When a telescopic way cover opens, each box picks up the next with a blow of up to 500 N on each of two stops, and this piece softens it. It works in a 4.5 mm gap between two folded sheets, next to a brass slider 40 mm long, 24 mm wide and 3.5 mm thick, which lies on a 0.8 mm shim on one of the sheets and can back the piece up; the shim is picked from 0.3 to 1.5 mm to leave the slider 0.2 mm of play, as the gap may come out as small as 4.0 mm. The striker, 24 mm wide and set 0.2 mm clear of the sheet under the shim, must be met 10 mm before it reaches the brass. The slider is centred 20 mm from the outer face of a fold 36 mm wide, whose bend takes up the first 3 mm; oil and coolant are present, and 720 are used a year.

The brass slider is already screwed down, so the buffer borrows it: a block behind the slider takes the blow, and a loop round the slider holds the block. No screw or glue is needed.

The window is 39 × 23 mm, 1 mm smaller each way than the slider, so the loop grips. Its webs are 4 mm wide. Overall it is 31 mm across as cut and about 32 mm once stretched over the slider, from 4 to 36 mm in the fold, clear of the bend and level with the free edge.

At 3.5 mm thick it lies 0.8 mm below the slider's running face over a 0.8 mm shim, and still 0.3 mm below it over a 0.3 mm shim, where a thickness of 4 mm would stand 0.2 mm proud and rub. The striker meets about 3.3 × 24 = 79 mm², and 500 N gives 6.3 MPa, which polyurethane of 90 Shore A can take. The give, estimated at 1.7 mm, is to be tested.

A flat shape lets a steel-rule die cut it from strip.

The part in build123d (millimetres):

```python
"""Buffer. Opening stop: a short block behind a front slider, held by a loop round it; the next box's rear slider meets it"""

from build123d import *

EDGE_R = 2  # on corners that a hand meets
SLIDER_W = 24
SLIDER_L = 40
BUFFER_T, BUFFER_L, BUFFER_WEB, BUFFER_STRETCH = 3.5, 10, 4, 1  # below the slider's face even over the thinnest shim

window = SLIDER_L - BUFFER_STRETCH, SLIDER_W - BUFFER_STRETCH
with BuildPart() as buffer:
    with BuildSketch():
        with Locations((-SLIDER_L / 2 - BUFFER_L, 0)):
            RectangleRounded(BUFFER_L + SLIDER_L / 2 + window[0] / 2 + BUFFER_WEB, window[1] + 2 * BUFFER_WEB, EDGE_R,
                             align=(Align.MIN, Align.CENTER))
        Rectangle(*window, mode=Mode.SUBTRACT)
    extrude(amount=BUFFER_T)

result = buffer.part
```
